The pinion of a robot track is brought into mesh by pushing its gearbox plate sideways under the carriage's deck. This part holds the screw that pushes.

- Datum: the plate's edge and the deck's underside. The plate is 16 mm thick and lies against the deck.
- The push screw is M8 x 45 with a lock nut. Its axis is 10 mm below the deck, and its tip meets the plate's edge.
- The deck has two 9 mm holes for screws from above, 23 mm either side of that axis and 22 mm from the plate's edge. The screws reach 16.5 mm below the deck.
- The teeth push back with up to 3,500 N.
- Block, nut and screw head stay within 64 mm of the plate's edge.
- 120 a year.

Three threads in a small solid block do the whole job, so I saw 70 mm off 20 x 20 mm bright S235 bar and tap it.

The push screw's thread runs through the middle, 10 mm below the deck, with 20 mm of engagement. Two more M8 threads, 46 mm apart, take the screws from above. They go right through, so the 16.5 mm of screw cannot bottom. About 15 mm of steel remains between each of them and the push screw.

If friction against the deck were lost, 3,500 N on two M8 screws would give 3,500 / (2 × 36.6) = 48 MPa in shear. The block's near face is 12 mm from the plate, which leaves room to adjust. On its far side the lock nut and screw head end about 50 mm from the plate, inside the 64 mm allowed.

The model, in build123d:

```python
"""Adjusting block. The origin is its middle, 22 mm from the plate's edge and 10 mm below the deck; x points away from the plate, z up."""

import math
from collections import namedtuple
from build123d import *

Holes = namedtuple("Holes", "kind plane points d depth")
PITCH = {3: 0.5, 4: 0.7, 5: 0.8, 6: 1, 8: 1.25, 10: 1.5, 12: 1.75, 16: 2}
TAP_DRILL = {3: 2.5, 4: 3.3, 5: 4.2, 6: 5, 8: 6.8, 10: 8.5, 12: 10.2, 16: 14}
LEAD_IN = 0.5
FACE_CORD = 1.5
GROOVE_W = 2
CENTRE = [(0, 0)]


def grid(w, h, at=(0, 0)):
    return sorted({(at[0] + i * w / 2, at[1] + j * h / 2) for i in (-1, 1) for j in (-1, 1)})


def up(z):
    return Plane.XY.offset(z)


def cord(bore):
    """The thickness of a gland's O-ring."""
    return 1.5 if bore >= 100 else 1


def bevel(kind, bore):
    """The chamfer at a hole's mouth. That of a gland squeezes its O-ring by 18% and is filled to 80%."""
    return {"seat": LEAD_IN, "gland": 1.4 * cord(bore)}.get(kind, 0)


JACK = (20, 70, 20)
JACK_TAPS = grid(0, 46)
JACK_HOLES = [Holes("nut", up(JACK[2] / 2), JACK_TAPS, 8, JACK[2]), Holes("nut", Plane.YZ.offset(JACK[0] / 2), CENTRE, 8, JACK[0])]


def corners(points):
    """A closed outline (x, y, radius) as its corners: where each rounding starts, its middle and where it ends."""
    out = []
    for before, point, after in zip(points[-1:] + points[:-1], points, points[1:] + points[:1]):
        p = Vector(*point[:2])
        a, b = (Vector(*before[:2]) - p).normalized(), (Vector(*after[:2]) - p).normalized()
        if len(point) > 2:
            half = math.acos(a.dot(b)) / 2
            out.append((p + a * (point[2] / math.tan(half)), p + (a + b).normalized() * (point[2] / math.sin(half) - point[2]), p + b * (point[2] / math.tan(half))))
        else:
            out.append((p, None, p))
    return out


def outline(points):
    """The face inside an outline (x, y, radius)."""
    bends, edges = corners(points), []
    for (start, middle, end), after in zip(bends, bends[1:] + bends[:1]):
        edges += [Edge.make_three_point_arc(start, middle, end)] if middle else []
        edges += [Edge.make_line(end, after[0])] if (after[0] - end).length > 1e-6 else []
    face = Face(Wire(edges))
    return face if face.normal_at().Z > 0 else -face


def box(x0, x1, y0, y1, *r):
    return [(x0, y0, *r), (x1, y0, *r), (x1, y1, *r), (x0, y1, *r)]


def slab(points, plane, amount, mode=Mode.ADD):
    extrude(plane * outline(points), amount, dir=plane.z_dir, mode=mode)


def pierce(holes):
    for kind, plane, points, d, depth in holes:
        if kind == "slot":
            a, b = (Vector(*p) for p in points)
            along = Plane(plane.from_local_coords(a), plane.from_local_coords(b) - plane.from_local_coords(a), plane.z_dir)
            slab(box(-d / 2, (b - a).length + d / 2, -d / 2, d / 2, d / 2), along, -depth, Mode.SUBTRACT)
            continue
        r, c = d / 2, bevel(kind, d)
        mouth = [(0, 0), (r + c, 0), (r, -c)] if c else [(0, 0), (r, 0)]
        floor = [(TAP_DRILL[d] / 2, -depth), (TAP_DRILL[d] / 2, -depth - 2 * PITCH[d]), (0, -depth - 2 * PITCH[d])] if kind == "tap" else [(0, -depth)]
        profile = box(*((d + FACE_CORD + s * GROOVE_W) / 2 for s in (-1, 1)), -depth, 0) if kind == "groove" else [*mouth, (r, -depth), *floor]
        tool = Solid.revolve(Plane.XZ * outline(profile), 360, Axis.Z)
        add([plane * Pos(x, y) * tool for x, y in points], mode=Mode.SUBTRACT)


profile = box(-JACK[0] / 2, JACK[0] / 2, -JACK[2] / 2, JACK[2] / 2)
length = JACK[1]
holes = JACK_HOLES

with BuildPart() as part:
    slab(profile, Plane.XZ.offset(-length / 2), length)
    pierce(holes)

result = part.part
```
